Under the tank of a spraying multicopter hang a pump, a flow meter and a height radar. This part carries all three.

Origin: the craft's centre line, on the seats of four M5 threads under the tank; x right as seen from ahead of the craft, y aft, depths downward.

- M5 threads at (±44, -96) and (±48, 22). They may stray by 1.5 mm as the tank shrinks.
- Pump, 390 g: four M4 feet on a rectangle 24 mm along x by 60 mm along y, centred at (35.8, -96), 19 mm deep. It leans 8°, its right end low, so that air escapes.
- Flow meter, 40 g: M4 lugs at (-94, 56) and (-56, 56), 9 mm deep.
- Radar, 60 g: M4 lugs at (68, 35) and (68, 89), 9 mm deep.
- The tank's sump fills x = ±36 from y = -50 to 90.
- Landings at 6 g, vibration, chemicals.
- 100 a year.

Three units at two depths, one of them tilted, have to hang round a sump. Printed in nylon powder, a single piece does this without a mould, which 100 a year would hardly repay.

The base is a 5 mm plate. Its front part carries the pump, and two arms reach back at x = 39 and -39, at least 3 mm clear of the sump. Four posts, 11 mm thick, grow from it for the pump. The right pair is about 3 mm longer, and all four ends are cut at 8°, so the pump leans without wedges. Four pads, 4 mm high, bring meter and radar to their depth.

Every post and pad has a 5 mm hole, 9 mm deep, for an M4 insert melted in, since threads in bare nylon wear. The tank's screws pass 8 mm holes under wide washers, which allows 1.5 mm of stray.

In a 6 g landing the pump pulls with only 23 N. Vibration is to be tested.

The part in build123d (millimetres):

```python
"""Pump plate. Four posts lean the pump; two arms reach back on either side of the sump, with pads for flow meter and height radar.

Here z counts upward from the ground under the craft, and the seats of the tank's threads lie at z = 150."""

from build123d import *

TANK_BOTTOM = 152
BOSS_T = 2
FLOAT_HOLE = 8
PUMP_PLATE_T, PAD_D, PAD_H = 5, 11, 4  # the pads hold M4 inserts
PUMP_PLATE_SCREWS = [(s * x, y) for x, y in ((44, -96), (48, 22)) for s in (-1, 1)]
PUMP_AT, PUMP_TILT = (-2, -96, 106), 8  # its head, at the left end, lies high, so that air escapes
PUMP_DROP = 30
PUMP_FEET = [(x, y) for x in (22, 46) for y in (-30, 30)]
METER_AT, METER_FEET = (-75, 56), (-19, 19)
ALTIMETER_AT, ALTIMETER_FEET = (68, 62), (-27, 27)


def outline(points, r=0, on=Plane.XY):
    """A flat polygon with rounded corners."""
    with BuildSketch() as sketch:
        area = sum(a[0] * b[1] - b[0] * a[1] for a, b in zip(points, [*points[1:], points[0]]))
        Polygon(*(points if area > 0 else points[::-1]), align=None)
        if r:
            fillet(sketch.vertices(), r)
    return on * sketch.face()


def cut_holes(points, d):
    with Locations(*points):
        Circle(d / 2, mode=Mode.SUBTRACT)


METER_SCREWS = [(METER_AT[0] + x, METER_AT[1]) for x in METER_FEET]
ALTIMETER_SCREWS = [(ALTIMETER_AT[0], ALTIMETER_AT[1] + y) for y in ALTIMETER_FEET]
PUMP = Pos(*PUMP_AT) * Rot(0, PUMP_TILT, 0)
UNDER_TANK = Pos(0, 0, TANK_BOTTOM - BOSS_T - PUMP_PLATE_T)
UNDER_PADS = UNDER_TANK * Pos(0, 0, -PAD_H)
PLATE_PADS = ((PUMP * Pos(0, 0, PUMP_DROP), PUMP_FEET), (UNDER_PADS, METER_SCREWS + ALTIMETER_SCREWS))
PUMP_PLATE = ((-57, -106), (8, -106), (16, -133), (57, -133), (57, 14), (76, 28), (76, 97), (60, 97), (39, 32), (39, -58), (16, -58), (8, -86), (-39, -86),
              (-39, 64), (-102, 64), (-102, 48), (-57, 30))

under = Plane(UNDER_TANK)
with BuildPart() as part:
    for face, points in PLATE_PADS:
        add([face * Pos(x, y) * Solid.make_cylinder(PAD_D / 2, 24) for x, y in points])
    split(bisect_by=under, keep=Keep.BOTTOM)
    with BuildSketch(under):
        add(outline(PUMP_PLATE, 4))
        cut_holes(PUMP_PLATE_SCREWS, FLOAT_HOLE)
    extrude(amount=PUMP_PLATE_T)
    for face, points in PLATE_PADS:
        add([face * Pos(x, y) * Solid.make_cylinder(2.5, PAD_H + PUMP_PLATE_T) for x, y in points], mode=Mode.SUBTRACT)

result = part.part
```
